This is the moving half of the hinge that lets a multicopter's arm fold down 90 degrees. Measure x outward from the seam along the arm's axis, z up. The fixed half is a fork with a 9.2 mm slot, rounded cheeks reaching 5 mm past the seam, and a 4 mm cross pin at z -10; its slot ends in a wall at x -6.5. A lock ring with a 33.1 mm smooth bore slides over the seam and must jam at x 11, kept from shaking loose by an O-ring of 30.5 x 1.5 mm. The arm tube, 28 mm with 26 mm bore, starts at x 40. A 10 mm cable loom passes at z 3.5. The rotor lifts up to 80 N at x 267. Quantity: 600 a year.

Thrust turns the arm upward about the low pin, so the faces above it close. The moment is 80 N x 267 mm = 21 N m. With the faces bearing about 13 mm above the axis, the pin carries some 930 N. On a 9 mm wide tongue that is 26 MPa under the pin, and 17 MPa in the eye beside it.

Most of the part is round, so it is turned from 6061-T6, then milled to leave the tongue between the fork's cheeks. Its underside lies 6.5 mm from the pin and meets the fork's wall at 90 degrees.

The 33 mm seat ends in a 36 mm flange at x 11, where the lock ring jams. A groove of 30.6 mm diameter squeezes the O-ring by 0.25 mm. A 25.65 mm spigot, 24 mm long, is bonded in the tube and drilled for screws.

The loom gets a 13 mm chamfered bore through a 10 mm web; beyond it the part is hollowed to 18 mm.

The model, in FreeCAD:

```python
"""Tongue."""

import FreeCAD as App
import Part
from FreeCAD import Vector

BOND = 0.35
LEAD_IN = 0.8  # chamfer at the mouth of a bore
ARM_D, ARM_WALL = 28, 1
FOLD_DROP = 10
FOLD_PIN_D = 4
KNUCKLE_R = 5
KNUCKLE_W, KNUCKLE_TOP, KNUCKLE_CORNER, KNUCKLE_CLEAR = 9, -2.8, 2.2, 6
FOLD_BORE = 18
FOLD_WEB = 10
LEAD_BORE = 13
LEAD_RISE = 3.5
SLEEVE_D = 31
SEAT_D = 33
SEAT_L = 11
TONGUE_L = 40
SPIGOT_L = 24
COLLAR_L = 3
COLLAR_D = 35
SEAL_GROOVE_D = 30.6
SEAL_GROOVE = (7, 9)


def lathe(profile):
    """Revolves a half section of (radius, height) about the X axis."""
    points = [Vector(h, r, 0) for r, h in profile]
    face = Part.Face(Part.makePolygon(points + points[:1]))
    return face.revolve(Vector(0, 0, 0), X, 360)


def rod(start, way, d, length):
    return Part.makeCylinder(d / 2, length, start, way)


def cross_hole(middle, way, d, length=60):
    return rod(middle - way * (length / 2), way, d, length)


def lead_in(mouth, out, d):
    """Chamfers the mouth of a bore."""
    return Part.makeCone(d / 2 + LEAD_IN, d / 2, LEAD_IN, mouth, out * -1)


X = Vector(1, 0, 0)
Y = Vector(0, 1, 0)
TONGUE_SCREW = TONGUE_L + SPIGOT_L / 2
TONGUE_SPIGOT = (ARM_D - BOND) / 2 - ARM_WALL
TONGUE = [(0, 0), (SEAT_D / 2, 0), (SEAT_D / 2, SEAT_L), (COLLAR_D / 2 + 0.5, SEAT_L), (COLLAR_D / 2 + 0.5, SEAT_L + COLLAR_L),
          (SLEEVE_D / 2, SEAT_L + COLLAR_L), (SLEEVE_D / 2, TONGUE_L - 1), (SLEEVE_D / 2 - 1, TONGUE_L), (TONGUE_SPIGOT, TONGUE_L),
          (TONGUE_SPIGOT, TONGUE_L + SPIGOT_L - 0.8), (TONGUE_SPIGOT - 0.8, TONGUE_L + SPIGOT_L), (0, TONGUE_L + SPIGOT_L)]


def knuckle():
    """The half round about the pin that stands beyond the seam."""
    y = -KNUCKLE_W / 2
    low = Vector(0, y, -FOLD_DROP - KNUCKLE_R)
    tip = Vector(-KNUCKLE_R, y, -FOLD_DROP)
    high = Vector(0, y, -FOLD_DROP + KNUCKLE_R)
    outline = Part.Wire([Part.Arc(low, tip, high).toShape(), Part.LineSegment(high, low).toShape()])
    return Part.Face(outline).extrude(Y * KNUCKLE_W)


def knuckle_slot(y, x, top):
    slot = Part.makeBox(x[1] - x[0], y[1] - y[0], SEAT_D, Vector(x[0], y[0], top - SEAT_D))
    corners = [e for e in slot.Edges if e.BoundBox.YLength < 0.01 and e.BoundBox.ZLength < 0.01]
    return slot.makeFillet(KNUCKLE_CORNER, corners)


part = lathe(TONGUE)
part = part.cut(lathe([(SEAL_GROOVE_D / 2, SEAL_GROOVE[0]), (SEAT_D, SEAL_GROOVE[0]), (SEAT_D, SEAL_GROOVE[1]), (SEAL_GROOVE_D / 2, SEAL_GROOVE[1])]))
for y in ((KNUCKLE_W / 2, 22), (-22, -KNUCKLE_W / 2)):
    part = part.cut(knuckle_slot(y, (-KNUCKLE_CLEAR, KNUCKLE_CLEAR), KNUCKLE_TOP))
part = part.fuse(knuckle()).removeSplitter()
part = part.cut(rod(Vector(FOLD_WEB, 0, 0), X, FOLD_BORE, 60))
part = part.cut(cross_hole(Vector(0, 0, LEAD_RISE), X, LEAD_BORE, 2 * FOLD_WEB + 2))
part = part.cut(lead_in(Vector(0, 0, LEAD_RISE), X * -1, LEAD_BORE))
part = part.cut(cross_hole(Vector(0, 0, -FOLD_DROP), Y, FOLD_PIN_D))
part = part.cut(cross_hole(Vector(TONGUE_SCREW, 0, 0), Y, 3))

result = part.removeSplitter()
Part.show(result)
```
